Design the small gear that swings a robot's leg. Six are needed, one a leg.

All heights are above the deck that the motor hangs from. The motor's shaft is 3 mm across, 2.5 mm over its flat, and ends at 7.5 mm. Two screw heads, 3.2 mm wide and 1.3 mm high, sit 4.5 mm either side of it. The motor's hole in the deck is 4.1 mm.

The mating wheel has 96 teeth of module 0.5, 20 degrees, profile shift -0.3, at 27 mm centres. Its face runs from 2.5 to 6.5 mm and can sink by 0.4. The leg must turn at an eighth of the motor's speed.

An outer bearing, 5 mm bore, spans 7.2 to 10 mm and is fitted after the gear. It should also keep the gear on, since the students must be able to pull it off by hand.

Torque is 0.09 N m in steady use and 0.15 N m at peak, in both directions.

An eighth of the speed means 12 teeth. At 20 degrees a plain 12-tooth gear is undercut; a shift of +0.3 avoids that and, against the wheel's -0.3, keeps the 27 mm centres.

I turn it from brass C360, which broaches and hobs cleanly at this size. The D bore has 0.05 mm of play, so the gear slips on and needs no screw. At the tooth roots 1 mm of wall remains round it.

The blank is 9.7 mm long. Its teeth start 1.9 mm up, above the screw heads, and run for 5 mm so that they cover the wheel as it sinks. The plain lower end, 4.94 mm across, passes between the heads and can't drop into the 4.1 mm hole. The upper end has the same diameter and runs in the outer bearing, whose underside stops the teeth after 0.3 mm of float.

Peak tooth force is 0.15 / (0.003 x cos 20) = 53 N.

The part in CadQuery (millimetres):

```python
"""Pinion. Slips on the motor's shaft, and is kept there by the outer bearing in which its upper journal runs."""

from math import acos, cos, degrees, pi, radians, sin, sqrt, tan
import cadquery as cq

LEAD_IN = 0.3
N20_SHAFT = 3
N20_FLAT = 2.5
MODULE, PRESSURE, BACKLASH = 0.5, 20, 0.06
PINION_TEETH = 12
SHIFT = 0.3
SOCKET_PLAY = 0.05
PINION_JOURNAL = 5
PINION_PLAY = 0.06
PINION_TEETH_Z = (1.9, 6.9)
PINION_L = 9.7


def polar(radius, angle):
    return radius * cos(radians(angle)), radius * sin(radians(angle))


def d_bore(play):
    """Slips on a gearmotor's shaft; the flat lies towards +y."""
    radius = (N20_SHAFT + play) / 2
    flat = N20_FLAT - (N20_SHAFT - play) / 2
    x = sqrt(radius**2 - flat**2)
    return cq.Workplane("XY").moveTo(-x, flat).threePointArc((0, -radius), (x, flat)).close()


def gear_outline(teeth, shift, z):
    """Involute teeth, the first on +x."""
    pitch, angle = MODULE * teeth / 2, radians(PRESSURE)
    base, root, tip = pitch * cos(angle), pitch - MODULE * (1.25 - shift), pitch + MODULE * (1 + shift)
    thick = MODULE * (pi / 2 + 2 * shift * tan(angle)) - BACKLASH
    radii = (base, (base + tip) / 2, tip)
    half = [degrees(thick / (2 * pitch) + tan(angle) - angle - tan(acos(base / r)) + acos(base / r)) for r in radii]
    step = 360 / teeth
    outline = cq.Workplane("XY", origin=(0, 0, z)).moveTo(*polar(root, -half[0]))
    for tooth in range(teeth):
        middle = tooth * step
        outline = (
            outline.lineTo(*polar(base, middle - half[0]))
            .threePointArc(polar(radii[1], middle - half[1]), polar(tip, middle - half[2]))
            .lineTo(*polar(tip, middle + half[2]))
            .threePointArc(polar(radii[1], middle + half[1]), polar(base, middle + half[0]))
            .lineTo(*polar(root, middle + half[0]))
        )
        if tooth < teeth - 1:
            outline = outline.lineTo(*polar(root, middle + step - half[0]))
    return outline.close()


teeth = gear_outline(PINION_TEETH, SHIFT, PINION_TEETH_Z[0]).extrude(PINION_TEETH_Z[1] - PINION_TEETH_Z[0])
lead_in = cq.Solid.makeCone(N20_SHAFT / 2 + LEAD_IN, 0, N20_SHAFT / 2 + LEAD_IN)

result = (
    cq.Workplane("XY")
    .circle((PINION_JOURNAL - PINION_PLAY) / 2)
    .extrude(PINION_L)
    .faces(">Z")
    .edges()
    .chamfer(LEAD_IN)
    .union(teeth)
    .cut(d_bore(SOCKET_PLAY).extrude(PINION_L))
    .cut(cq.Workplane(obj=lead_in))
)
```
